- The body of a 75 mm caster wheel, between its ball bearing and its soft tread. Distances are from the wheel's mid-plane.
- Bearing: 26 mm outside, 8 mm wide, on the mid-plane; it must be held both ways along the axle.
- Tread: moulded on afterwards, 24 mm wide, with a bore of 58.4 mm at its edges. It must not creep sideways.
- A still guard on each side: its lip is 49.3 mm across at the tip, 9.7 mm out. The wheel runs round it with a gap of 0.5 to 1 mm, to keep thread out. Inside the lip, the guard's ribs reach in to 9.2 mm, out to radius 12 mm.
- Fork legs: 14.8 mm out.
- 1,472 N at rest, from any direction round the rim.
- Wet, -20 to +60 °C; 200,000 a year, at low cost and weight.

Water, weight and cost point to a plastic moulding. Polypropylene, as an impact copolymer for -20 °C, is enough: the bearing presses its seat with 1,472/(26 × 8) = 7 MPa.

I mould it round the bearing. Lips reach 1.2 mm over the outer ring on both sides and lock it, with no press fit to relax.

A solid body would sink and cool slowly, so hub and rim are joined by a 3 mm web with 15 ribs, 2.3 mm thick at their outer edge and 2.5 mm at the web, on each face. The ribs on one face stand midway between those on the other, which avoids thick crossings and supports the rim at 30 places. They stay below the guard's lip.

The rim is about 4 mm thick and runs 0.6 to 0.8 mm outside the guard. A ring key, 1.8 mm wide and as high, holds the tread sideways. Pocket walls have 0.8 degrees of draft.

CAD program (FreeCAD, mm):

```python
"""Wheel centre."""

import FreeCAD as App
import Part
from FreeCAD import Vector
from math import asin, cos, pi, radians, sin, tan

BEARING_D = 26
BEARING_W = 8
HUB_R, HUB_W, LIP_R, WEB_T = 16, 15, 11.8, 3  # the hub's lips lock the outer ring
SPOKE_T, SPOKE_W, SPOKE_COUNT = 2.2, 17, 15  # ribs from hub to rim, staggered on the two faces of the web
POCKET_R, POCKET_CORNER, POCKET_FOOT = 25.2, 2, 0.8  # between the ribs
RIM_R, RIM_IN, RIM_W, WHEEL_W = 29.2, 25.3, 24, 25
KEY_R, KEY_W = 31.2, 1.8  # keys the tread to the rim
DRAFT_ANGLE = 0.8
DRAFT = tan(radians(DRAFT_ANGLE))
X, Z = Vector(1, 0, 0), Vector(0, 0, 1)


def level(body, z):
    """The round edges of a body at one height, on both sides of the middle."""
    return [edge for edge in body.Edges
            if isinstance(edge.Curve, Part.Circle) and abs(abs(edge.CenterOfMass.z) - z) < 0.05]


def polar(radius, angle, z=0):
    """A point at a radius and an angle in radians."""
    return Vector(radius * cos(angle), radius * sin(angle), z)


def flip(point):
    """The same point on the other side of the X axis."""
    return Vector(point.x, -point.y, point.z)


def bay_outline(inset, z):
    """The outline of the bay on the X axis, drawn in by inset."""
    corner = POCKET_CORNER - inset
    side = pi / SPOKE_COUNT  # direction of the rib beside the bay
    across = side + pi / 2
    inner_r, outer_r = HUB_R + POCKET_CORNER, POCKET_R - POCKET_CORNER
    inner_a = side - asin((SPOKE_T / 2 + POCKET_CORNER) / inner_r)
    outer_a = side - asin((SPOKE_T / 2 + POCKET_CORNER) / outer_r)
    inner, outer = polar(inner_r, inner_a, z), polar(outer_r, outer_a, z)

    # from the hub, along the rib, to the rim
    a = polar(HUB_R + inset, inner_a, z)
    ab = inner + polar(corner, (inner_a + pi + across) / 2)
    b = inner + polar(corner, across)
    c = outer + polar(corner, across)
    cd = outer + polar(corner, (across + outer_a) / 2)
    d = polar(POCKET_R - inset, outer_a, z)
    curves = [
        Part.Arc(flip(a), Vector(HUB_R + inset, 0, z), a),
        Part.Arc(a, ab, b),
        Part.LineSegment(b, c),
        Part.Arc(c, cd, d),
        Part.Arc(d, Vector(POCKET_R - inset, 0, z), flip(d)),
        Part.Arc(flip(d), flip(cd), flip(c)),
        Part.LineSegment(flip(c), flip(b)),
        Part.Arc(flip(b), flip(ab), flip(a)),
    ]
    return Part.Wire([curve.toShape() for curve in curves])


web, hub, spoke, face, key = WEB_T / 2, HUB_W / 2, SPOKE_W / 2, WHEEL_W / 2, KEY_W / 2
half = [(BEARING_D / 2, BEARING_W / 2), (LIP_R, BEARING_W / 2), (LIP_R + 0.2, hub), (HUB_R + 0.5, hub),
        (RIM_IN - (face - spoke) * DRAFT, spoke), (RIM_IN, face), (RIM_R, RIM_W / 2),
        (RIM_R + RIM_W / 2 * DRAFT, key), (KEY_R, key)]
profile = [Vector(x, 0, y) for x, y in half + [(x, -y) for x, y in reversed(half)]]
centre = Part.Face(Part.makePolygon(profile + profile[:1])).revolve(Vector(), Z, 360)
centre = centre.makeFillet(1.5, level(centre, spoke))
centre = centre.makeFillet(0.6, level(centre, key))

bay = Part.makeLoft([bay_outline(0, -face), bay_outline((face - web) * DRAFT, -web)], True, True)
bay = bay.makeFillet(POCKET_FOOT, [edge for edge in bay.Edges if abs(edge.CenterOfMass.z + web) < 0.001])
pockets = Part.makeCompound([bay.rotated(Vector(), Z, i * 360 / SPOKE_COUNT) for i in range(SPOKE_COUNT)])

result = (
    centre
    .cut(pockets.rotated(Vector(), X, 180).rotated(Vector(), Z, 180))
    .cut(pockets)
    .removeSplitter()
)
Part.show(result)
```
